Inside a robot's hollow mast, one carrier holds a camera and the electronics. It is fitted out on the bench and slid in from above. Datum: the mast's axis at the underside of its cap, x towards the camera's window.

- Cap: M4 threads at x 52, y ±18.
- Mast: 828 mm long, 95 mm inside along y. Two grooves, x 31.7 to 34.6, guide the carrier's edges; their ribs leave 85 mm between them.
- Camera: 61 mm long, 120 mm down, facing a wall at x 97.5. M3 threads at (-10, -10) and (10, 10) from its axis. Its lead leaves the middle of its back, through the carrier.
- Slip ring bracket: two M3, 36 mm apart, 89 mm down.
- A circuit board with holes 90 x 60 mm apart and a network switch with M3 holes 100 mm apart, both within reach of a hand hole from 628 to 808 mm down.
- Load: under 1 kg. 200 a year.

The carrier is a long strip that hangs from the cap and is steadied by the grooves, so it can be thin. It is 2.28 mm aluminium sheet, laser cut, with one bend at the top.

The strip is 94 mm wide and 822 mm long. It runs in the grooves with 0.3 mm on each face and ends 6 mm above the mast's lower end. The top 20 mm and the bent flange are only 60 mm wide, because the flange lies across the grooves and has to pass between their ribs.

With the strip's face at x 34.3 the lens ends 2.2 mm short of the wall. Board and switch sit lowest, centred 655 and 765 mm down, where a hand reaches their plugs.

Eight 4.2 mm holes take pressed-in M3 nuts. With 2.4 mm of thread these have hardly more turns than the four and a half that the sheet alone would give, but turns of steel, which outlast soft aluminium when a board or switch is changed.

The model, in CadQuery:

```python
"""Camera bar. It hangs from the mast's cap, whose underside is z = 0."""

import cadquery as cq

SIDES = (-1, 1)
CLEAR = {2.5: 2.9, 3: 3.4, 4: 4.5, 5: 5.5, 6: 6.6, 8: 9, 12: 13}
CLINCH = {3: (4.2, 6.3, 1.5), 6: (8.7, 11, 4)}  # self-clinching nuts: hole, body and height
THIN = 2.28


def mirrored(*points):
    """The points and their twins on the other side."""
    return [(side * p[0], *p[1:]) for p in points for side in SIDES]


def corners(x, y):
    return mirrored((x, -y), (x, y))


HEAD_BOARD_HOLES = corners(45, 30)
FLANGE_L = 10
CASES = {
    "Wheel driver": (90, 125, 31, 7), "Lift driver": (90, 80, 30, 8), "Controller": (90, 80, 24, 8), "Converter": (90, 70, 28, 4),
    "Safety relay": (90, 35, 40, 10), "Computer": (90, 100, 44, 7), "Router": (90, 100, 28, 7), "Interface unit": (90, 90, 24, 14), "Mast switch": (90, 70, 20, 8),
}
BAR_X, BAR_L, BAR_W, BAR_NECK, BAR_SCREWS = 32, 822, 94, 60, [(52, -18), (52, 18)]
BAR_CAMERA, BAR_BOARD, BAR_SWITCH = 120, 655, 765  # below the mast's cap
SLIP_BELOW = 69
SLIP_BRACKET_SCREWS = [(-18, -SLIP_BELOW - 20), (18, -SLIP_BELOW - 20)]


def case_screws(name):
    return [(0, side * (CASES[name][0] + FLANGE_L) / 2) for side in SIDES]


def around(centres, offsets):
    return [(x + u, y + v) for x, y in centres for u, v in offsets]


BAR_CAMERA_SCREWS = [(-10, -10), (10, 10)]
BAR_NUTS = around([(0, -BAR_SWITCH)], case_screws("Mast switch")) + [(y, z - BAR_BOARD) for z, y in HEAD_BOARD_HOLES] + SLIP_BRACKET_SCREWS

neck = 20
flange_end = BAR_SCREWS[0][0] + 10

# Bent neck: inside radius THIN, outside radius 2 * THIN
bent_neck = (
    cq.Workplane("XZ")
    .moveTo(flange_end, 0)
    .lineTo(BAR_X + 2 * THIN, 0)
    .tangentArcPoint((-2 * THIN, -2 * THIN), relative=True)
    .lineTo(BAR_X, -neck - 1)
    .lineTo(BAR_X + THIN, -neck - 1)
    .lineTo(BAR_X + THIN, -2 * THIN)
    .tangentArcPoint((THIN, THIN), relative=True)
    .lineTo(flange_end, -THIN)
    .close()
    .extrude(BAR_NECK / 2, both=True)
)

plate = (
    cq.Workplane("YZ", origin=(BAR_X, 0, 0))
    .center(0, -(BAR_L + neck) / 2)
    .rect(BAR_W, BAR_L - neck)
    .extrude(THIN)
    .edges("|X")
    .fillet(4)
)

bar = (
    plate.union(bent_neck)
    .copyWorkplane(cq.Workplane("XY"))
    .pushPoints(BAR_SCREWS)
    .circle(CLEAR[4] / 2)
    .cutBlind(-THIN)
    .copyWorkplane(cq.Workplane("YZ", origin=(BAR_X, 0, 0)))
    .pushPoints([(0, -BAR_CAMERA)])
    .circle(14 / 2)
    .cutBlind(THIN)
    .pushPoints(around([(0, -BAR_CAMERA)], BAR_CAMERA_SCREWS))
    .circle(CLEAR[3] / 2)
    .cutBlind(THIN)
    .pushPoints(BAR_NUTS)
    .circle(CLINCH[3][0] / 2)
    .cutBlind(THIN)
)

result = bar
```
